Twelve wound segments form the 28 mm long stator core of an eight-pole servo motor, and this sheet is the repeating layer of every segment; at 20,000 motors a year that means millions of sheets. Measured from the motor axis, the rotor is 27.4 mm across, the aluminium frame that shrinks over the core is bored 54 mm, neighbouring segments meet it at ±15°, and a 3 mm square key may sit behind any tooth with its inner face at 25.5 mm. Each tooth carries 66 turns of 0.475 mm wire, wound before the segments are joined, in a gap field of 0.95 T that alternates at up to 300 Hz.

The field alternates fast enough to need thin silicon steel. I take 0.5 mm M400-50A: 56 sheets make 28 mm, where 0.35 mm would need 80. A progressive die stamps them.

The bore is 28.2 mm, for 0.4 mm of air. The tooth is 4 mm wide. It gathers the flux of a 7.4 mm pitch, so it runs near 0.95 × 0.83 × 7.4 / 4 = 1.46 T, where 0.83 is the field wave's mean over one tooth, and leaves some room for peak current. The yoke is 2.2 mm thick at the joints, just over half a tooth, since the flux splits there.

The winding room runs from 15 to 24 mm. Each shoe stops 1 mm short of the joint, so the slot mouth is 2 mm.

A 1 mm round tongue on one side enters a 1.06 mm groove on the next segment. The outside is 54.09 mm across, so the frame presses the joints shut. A 3.05 mm notch behind the tooth gives the winder its grip and takes the key.

The part in CadQuery (millimetres):

```python
"""Tooth lamination. One tooth with its shoe and its twelfth of the yoke; x is radial from the motor's axis."""

import math
import cadquery as cq

BORE = 54  # the frame's bore, seat of the stator
SLOTS = 12
SEGMENT = 360 / SLOTS
SHEET_T = 0.5
SHRINK_FIT = 0.09  # closes the segments' joints; 0.02 or more is left with the frame at its rated 85 C, and key and resin hold beyond that
STATOR_BORE = 28.2
TOOTH_W, SLOT_MOUTH = 4, 2
SHOE_BACK, YOKE_FLAT = 15, 24  # the winding room lies between these two
JOINT_R, TONGUE_D, JOINT_PLAY = 25.9, 1, 0.06  # tongue and groove from one segment to the next
BACK_NOTCH, BACK_NOTCH_PLAY = 25.5, 0.05  # the winder grips each segment by this notch, and one of them takes the key
STATOR_KEY_W = 3
PUNCH_R = 0.25


def polar(radius, angle):
    return radius * math.cos(math.radians(angle)), radius * math.sin(math.radians(angle))


inner_r = STATOR_BORE / 2
outer_r = (BORE + SHRINK_FIT) / 2

winding_room = (
    cq.Workplane("XY")
    .pushPoints([((SHOE_BACK + YOKE_FLAT) / 2, side * (TOOTH_W + YOKE_FLAT) / 2) for side in (-1, 1)])
    .box(YOKE_FLAT - SHOE_BACK, YOKE_FLAT, SHEET_T, centered=(True, True, False))
    .edges("|Z")
    .fillet(PUNCH_R)
)

back_notch = (
    cq.Workplane("XY")
    .center(BACK_NOTCH + STATOR_KEY_W / 2, 0)
    .box(STATOR_KEY_W, STATOR_KEY_W + BACK_NOTCH_PLAY, SHEET_T, centered=(True, True, False))
    .edges("|Z")
    .fillet(PUNCH_R)
)

lamination = (
    cq.Workplane("XY")
    .moveTo(*polar(inner_r, -SEGMENT / 2))
    .lineTo(*polar(outer_r, -SEGMENT / 2))
    .threePointArc((outer_r, 0), polar(outer_r, SEGMENT / 2))
    .lineTo(*polar(inner_r, SEGMENT / 2))
    .threePointArc((inner_r, 0), polar(inner_r, -SEGMENT / 2))
    .close()
    .extrude(SHEET_T)
    .cut(winding_room)
    .polarArray(SHOE_BACK, -SEGMENT / 2, SEGMENT, 2)
    .rect(TOOTH_W, SLOT_MOUTH)
    .cutBlind(SHEET_T)
)

# tips of the shoe
lamination = (
    lamination.edges("|Z")
    .filter(lambda e: e.Center().x < SHOE_BACK + 0.01 and abs(e.Center().y) > TOOTH_W / 2 + 2 * PUNCH_R)
    .fillet(PUNCH_R)
)

tongue = cq.Workplane("XY").center(*polar(JOINT_R, SEGMENT / 2)).circle(TONGUE_D / 2).extrude(SHEET_T)
groove = (
    cq.Workplane("XY")
    .center(*polar(JOINT_R, -SEGMENT / 2))
    .circle((TONGUE_D + JOINT_PLAY) / 2)
    .extrude(SHEET_T)
)

result = lamination.cut(back_notch).union(tongue).cut(groove)
```
